Inside the dryer's bowl, a rubber boot seals the rear wall to the motor's seal housing. I need the collar that clamps the boot's inner rim.

Take the housing's shoulder as datum, forward positive. The housing carries an M92 x 1 thread from 1.6 to 6 mm. The boot's rim, 1.6 mm thick with a 0.5 mm bead at 100 mm diameter, lies just behind the datum, from 95 mm diameter outward. At 106 mm the boot folds forward, and it must not be rubbed.

The drive is already in place when this part goes on. It has to be passed over a 90 mm disc on the shaft, whose rear face is 13.4 mm ahead of the datum, and tightened from the front at arm's length. Deionised water wets it, at up to 70 °C. Plan on 300 a year.

The order of assembly decides the bore: the collar must slip over a 90 mm disc before it reaches its thread. An M92 x 1 thread is 90.9 mm across its crests, which leaves almost 0.5 mm all round.

The collar is turned from PVDF tube, which suits the deionised water and matches a load that is only the squeeze of a thin rubber rim. Its flat rear face covers the bead at 100 mm and stops on the housing's shoulder, so the rubber is always squeezed to the same thickness.

The outside is 104 mm, 1 mm inside the boot's fold. At 6.5 mm long the collar covers the whole thread, about four turns, and ends 6.9 mm behind the disc.

There is no room for flats between fold and disc. Two blind holes in the front face, 2.5 mm across and 98 mm apart, take a pin spanner instead. They lie outside the disc's edge, so the spanner's pins can reach them past it.

The part in OpenSCAD (millimetres):

```openscad
// Seal collar. Screwed onto the seal housing from inside the bowl with a pin spanner, until it meets the step: it clamps the bowl seal's inner rim.

$fn = 192;
eps = 0.01;

HOUSING_D = 104;
SEAL_THREAD = 92;
SEAL_COLLAR_L = 6.5;
COLLAR_HOLES = [for (side = [-1, 1]) [side * 49, 0]];

bore = SEAL_THREAD / 2;
rim = HOUSING_D / 2;

// Blind hole down from z = 0 that ends in the drill's point.
module pointed(diameter, depth) {
    rotate_extrude()
        polygon([
            [0, -depth - 0.3 * diameter],
            [diameter / 2, -depth],
            [diameter / 2, eps],
            [0, eps]
        ]);
}

difference() {
    rotate_extrude()
        polygon([
            [bore, 0],
            [rim, 0],
            [rim, SEAL_COLLAR_L - 0.5],
            [rim - 0.5, SEAL_COLLAR_L],
            [bore, SEAL_COLLAR_L]
        ]);

    for (point = COLLAR_HOLES)
        translate([point.x, point.y, SEAL_COLLAR_L])
            pointed(2.5, 3);
}
```
